This shaft carries a stepper motor's rotor and drives a belt pulley. Stations count from the mounting face, positive into the motor.

- Pulley: 8 mm bore, shaft end at -25, flat 7.5 mm across and 15 mm long.
- Two bearings, 10 mm bore, 8 mm wide, inner rings 15.1 mm across, starting at 4.3 and 75.6. Each needs a stop toward the rotor.
- Rotor cores, 12.00 mm bore, from 15 to 71, pressed on from the rear against a stop. Ring magnets between them are magnetised along the axis, and the shaft must not bridge their poles.
- Encoder hub, 6 mm bore, 7.5 mm long, stops at 93; its M3 set screw bears at 97.8. Room ends at 102.5.
- Loads: 75 N across at -17.5, 15 N along, 3 N m.
- Radial air gap 0.07 mm, so bending between the bearings must stay below 0.01 mm.
- 20,000 a year.

Ordinary steel would carry the magnets' flux from pole to pole, so the shaft is stainless 303, which is practically non-magnetic and turns well.

Diameters fall from a 14 mm collar toward both ends, so every piece slides on from its own side. The collar, from 12.3 to 15, stops the front bearing on one face and the cores on the other. The core seat is 12.04 mm over the ground crests of a knurl, a press fit, and its far end stops the rear bearing. Left smooth, a seat of that size would be squeezed by about 290 MPa in cores 35 mm across, past the steel's yield of about 240; the knurl's 48 straight grooves, 0.25 mm deep, leave narrow crests that give way instead. Taken as 11.5 mm, the knurl's root, between bearings, the shaft bends about 0.004 mm under the belt.

Journals are 10.01 mm and ground. Undercuts 0.9 mm wide and 0.15 mm deep let the pieces seat on their shoulders. At the 7.7 mm undercut ahead of the front bearing, bending of 36 MPa and torsion of 33 MPa combine to 68 MPa, against a yield of about 240.

The encoder stub is 5.98 mm, with a 6 mm long flat under the set screw. Centre holes serve turning and grinding. They are 60° holes, 2 mm across at the mouth, with a 1 mm pilot hole, 2.2 mm deep in all. A 60° centre needs 1.7 mm to fill that mouth; in a plain 90° cone, only 1 mm deep, it would strike the bottom first.

The part in CadQuery (millimetres):

```python
"""Shaft. z = 0 lies in the flange face."""

import cadquery as cq

SHEET = 0.5
STATOR_SHEETS = 124  # the die gauges the strip and adds or drops a sheet, which holds the stack's length to +-0.3
CORES, CORE_SHEETS = 4, 22
MAGNET_T = 4
BELL_L = 12
SEAT_DEPTH = 9.6  # joint face to the floor of the bearing seat
LEAD_IN = 0.3
BEARING_BORE = 10
BEARING_W = 8
JOURNAL_D = BEARING_BORE + 0.01
WAVE_ROOM = 1.4
SHIM_T = 0.5
STACK_L = STATOR_SHEETS * SHEET
STACK_END = BELL_L + STACK_L
CORE_L = CORE_SHEETS * SHEET
ROTOR_START = BELL_L + (STACK_L - CORES * CORE_L - (CORES - 1) * MAGNET_T) / 2
FRONT_BEARING = BELL_L - SEAT_DEPTH + SHIM_T + WAVE_ROOM
REAR_BEARING = STACK_END + SEAT_DEPTH - BEARING_W
SHAFT_D, SHAFT_OUT = 8, 25
FLAT_L, FLAT_DEPTH = 15, 0.5
COLLAR_D = 14
CORE_BORE = 12
CORE_SEAT_D = CORE_BORE + 0.04  # over the knurl, whose crests are ground to size with the journals
KNURL_GROOVES, KNURL_DEPTH = 48, 0.25  # straight, 90 degrees
UNDERCUT_W, UNDERCUT = 0.9, 0.15  # at the shoulders
CENTRE_D, CENTRE_PILOT_D, CENTRE_DEPTH = 2, 1, 2.2  # 60 degrees; the pilot hole clears the centre's point
JOURNAL_OVER = 0.5  # a journal runs so far past its bearing
HUB_BORE = 6
STUB_D, STUB_START, STUB_END = HUB_BORE - 0.02, 93, 101
STUB_FLAT_L = 6
END_CHAMFER = 0.5


def shaft_steps():
    """(diameter, from, to) from the output end to the encoder stub."""
    stations = [-SHAFT_OUT, FRONT_BEARING - JOURNAL_OVER, FRONT_BEARING + BEARING_W, ROTOR_START, REAR_BEARING,
                REAR_BEARING + BEARING_W + JOURNAL_OVER, STUB_START, STUB_END]
    diameters = [SHAFT_D, JOURNAL_D, COLLAR_D, CORE_SEAT_D, JOURNAL_D, SHAFT_D, STUB_D]
    return list(zip(diameters, stations, stations[1:]))


def shaft_undercuts():
    """(diameter of the step, from) of the undercut beside each shoulder that is ground or stops a piece."""
    steps = shaft_steps()
    return [(d, end - UNDERCUT_W) for d, start, end in steps[:2]] + [(d, start) for d, start, end in (*steps[3:5], steps[6])]


steps = shaft_steps()
outline = [(d / 2, z) for d, start, end in steps for z in (start, end)]
shaft = (
    cq.Workplane("XZ")
    .polyline([(0, -SHAFT_OUT), *outline, (0, STUB_END)])
    .close()
    .revolve(360, (0, 0, 0), (0, 1, 0))
)

# A lead-in on the outer end of each step
for k, (d, start, end) in enumerate(steps):
    if d != COLLAR_D:
        at = start if end < ROTOR_START else end
        rim = shaft.edges("%CIRCLE").filter(
            lambda e: abs(e.Center().z - at) < 0.01 and abs(e.radius() - d / 2) < 0.001
        )
        shaft = rim.chamfer(END_CHAMFER if k in (0, len(steps) - 1) else LEAD_IN)

undercuts = (
    cq.Workplane("XZ")
    .pushPoints([(d / 2 - UNDERCUT + 0.5, start + UNDERCUT_W / 2) for d, start in shaft_undercuts()])
    .rect(1, UNDERCUT_W)
    .revolve(360, (0, 0, 0), (0, 1, 0))
)
shaft = shaft.cut(undercuts)

for end, inward in ((-SHAFT_OUT, 1), (STUB_END, -1)):  # centre holes
    mouth, pilot = CENTRE_D / 2, CENTRE_PILOT_D / 2
    points = [(0, end), (mouth, end), (pilot, end + inward * (mouth - pilot) * 3 ** 0.5),
              (pilot, end + inward * (CENTRE_DEPTH - 0.6 * pilot)), (0, end + inward * CENTRE_DEPTH)]
    shaft = shaft.cut(
        cq.Workplane("XZ").polyline(points[::inward]).close().revolve(360, (0, 0, 0), (0, 1, 0))
    )

# knurl on the core seat
groove = (
    cq.Workplane("XY")
    .polyline([(-KNURL_DEPTH, 0), (0.1, -KNURL_DEPTH - 0.1), (0.1, KNURL_DEPTH + 0.1)])
    .close()
    .extrude(REAR_BEARING - ROTOR_START - UNDERCUT_W)
    .val()
)
knurl = (
    cq.Workplane("XY", origin=(0, 0, ROTOR_START + UNDERCUT_W))
    .polarArray(CORE_SEAT_D / 2, 180 / KNURL_GROOVES, 360, KNURL_GROOVES)
    .eachpoint(lambda loc: groove.moved(loc), True)
)
shaft = shaft.cut(knurl)

flat = (True, False, False)
shaft = shaft.cut(
    cq.Workplane("XY", origin=(0, SHAFT_D / 2 - FLAT_DEPTH, -SHAFT_OUT)).box(SHAFT_D, 1, FLAT_L, centered=flat)
)
shaft = shaft.cut(
    cq.Workplane("XY", origin=(0, STUB_D / 2 - FLAT_DEPTH, STUB_END - STUB_FLAT_L))
    .box(STUB_D, 1, STUB_FLAT_L, centered=flat)
)

result = shaft
```
